A dome camera's turning part, about 0.6 kg, hangs from this fixed ring and drives itself round it. Heights are measured down from the ring's top face, which is held from above by three M3 screws on a 32 mm circle, reaching 7.5 mm in. Two 6803 bearings, 26 mm outside and 5 mm wide, sit at 12.5 to 17.5 mm and 27.5 to 32.5 mm, with a loose sleeve between their outer rings; the hanging weight presses this stack downward. A brass pinion of 22 teeth, module 0.8, runs at 28.5 to 34.5 mm, its axis 44.06 mm from the ring's, and must turn four times for each turn of the camera, with up to 65 mN·m about the camera's axis. A circuit board with a 42 mm hole turns round the ring at 19 to 20.5 mm. A reflective sensor below, at 26.5 mm radius, has to find a home position. We need 150 a year, running without grease.

One piece should hold both the bearings and the gear, so that they share a centre. I turn it from acetal, which runs dry against a metal pinion, and bore the bearing seat in the same chucking as the blank. Hobbing follows.

Four to one on 22 teeth means 88, with a pitch circle of 70.4 mm. The tooth load is only 0.065 / 0.0352 = 1.8 N, so 6 mm of face width is ample.

The barrel is 39 mm across and clears the turning board by 1.5 mm all round. Its 6.5 mm wall has room for the three threads. The bore is 25.93 mm, a 0.07 mm press on the bearings, with a lead-in at the top. A 2 mm lip at the bottom, open to 23 mm, carries the hanging weight through the outer rings.

Seven 7 mm holes stand at 45° steps on the sensor's circle, and the missing eighth marks home. White acetal reflects well between them.

The model, in FreeCAD:

```python
"""Support ring.

It stands on its lower face, the gear's end, at z = 0; the top face, from which the brief measures down, is at z = 34.5.
DECK_Z and CAMERA_PLATE_Z are heights above the craft's floor, and CAMERA_TOP, RING_TOP and GEAR_Z above the camera's tilt axis; here they only give the ring's height.
"""

import math
import FreeCAD as App
import Part
from FreeCAD import Vector

PLATE = 2
M3_CORE = 2.5
PAN_BEARING = (17, 26, 5)
DECK_Z = 228
DAMPER_HEIGHT = 16
CAMERA_PLATE_Z = DECK_Z - DAMPER_HEIGHT - PLATE
CAMERA_AT = (0, -53, 101)
CAMERA_TOP = CAMERA_PLATE_Z - CAMERA_AT[2]
CUP_ROOF = 2.5
MODULE = 0.8
RING_TEETH = 88
BACKLASH = 0.08
GEAR_Z, GEAR_WIDTH, BARREL_D, RING_LIP, RING_PCD, RING_PRESS = 70, 6, 39, 2, 32, 0.07
HOLDER_FLANGE = 2
RING_TOP = CAMERA_TOP - CUP_ROOF - HOLDER_FLANGE
RING_HEIGHT = RING_TOP - GEAR_Z
INDEX_R, INDEX_D, INDEX_STEPS = 26.5, 7, 8


def polar(radius, angle):
    return Vector(radius * math.cos(math.radians(angle)), radius * math.sin(math.radians(angle)), 0)


def circle_of(diameter, count, start=0):
    return [polar(diameter / 2, start + 360 * k / count) for k in range(count)]


def half_section(points):
    """A turned piece's half section, from (radius, height) corners."""
    corners = [Vector(r, 0, z) for r, z in points]
    return Part.Face(Part.makePolygon(corners + corners[:1]))


def gear_outline(teeth):
    """Involute teeth of 20 degrees, one of them centred on +x."""
    pitch_r = MODULE * teeth / 2
    base_r, root_r, tip_r = pitch_r * math.cos(math.radians(20)), pitch_r - 1.25 * MODULE, pitch_r + MODULE

    def involute(r):
        angle = math.acos(min(base_r / r, 1))
        return math.tan(angle) - angle

    def half_angle(r):
        return math.degrees((math.pi * MODULE - BACKLASH) / (4 * pitch_r) + involute(pitch_r) - involute(r))

    radii, step = (root_r, pitch_r, tip_r), 360 / teeth
    edges = []
    for k in range(teeth):
        up = [polar(r, k * step - half_angle(r)) for r in radii]
        down = [polar(r, k * step + half_angle(r)) for r in reversed(radii)]
        edges += [Part.Arc(*up).toShape(), Part.makeLine(up[-1], down[0]), Part.Arc(*down).toShape(),
                  Part.makeLine(down[-1], polar(root_r, (k + 1) * step - half_angle(root_r)))]
    return Part.Face(Part.Wire(edges))


RING_SCREWS = circle_of(RING_PCD, 3, 90)
INDEX_HOLES = circle_of(2 * INDEX_R, INDEX_STEPS)[1:]  # the missing hole marks home
RING_SEAT_R = (PAN_BEARING[1] - RING_PRESS) / 2
RING_BORE = [(RING_SEAT_R + 0.5, RING_HEIGHT), (RING_SEAT_R, RING_HEIGHT - 0.5), (RING_SEAT_R, RING_LIP), (11.5, RING_LIP), (11.5, 0)]

ring = gear_outline(RING_TEETH).extrude(Vector(0, 0, GEAR_WIDTH))
ring = ring.fuse(Part.makeCylinder(BARREL_D / 2, RING_HEIGHT)).removeSplitter()
bore = half_section([*RING_BORE, (0, 0), (0, RING_HEIGHT)])
ring = ring.cut(bore.revolve(Vector(0, 0, 0), Vector(0, 0, 1), 360))
for p in INDEX_HOLES:
    ring = ring.cut(Part.makeCylinder(INDEX_D / 2, RING_HEIGHT, p))
for p in RING_SCREWS:
    top = p + Vector(0, 0, RING_HEIGHT)
    ring = ring.cut(Part.makeCylinder(M3_CORE / 2, 11.5, top, Vector(0, 0, -1)))
    ring = ring.cut(Part.makeCylinder(1.5, 9, top, Vector(0, 0, -1)))

result = ring
Part.show(result)
```
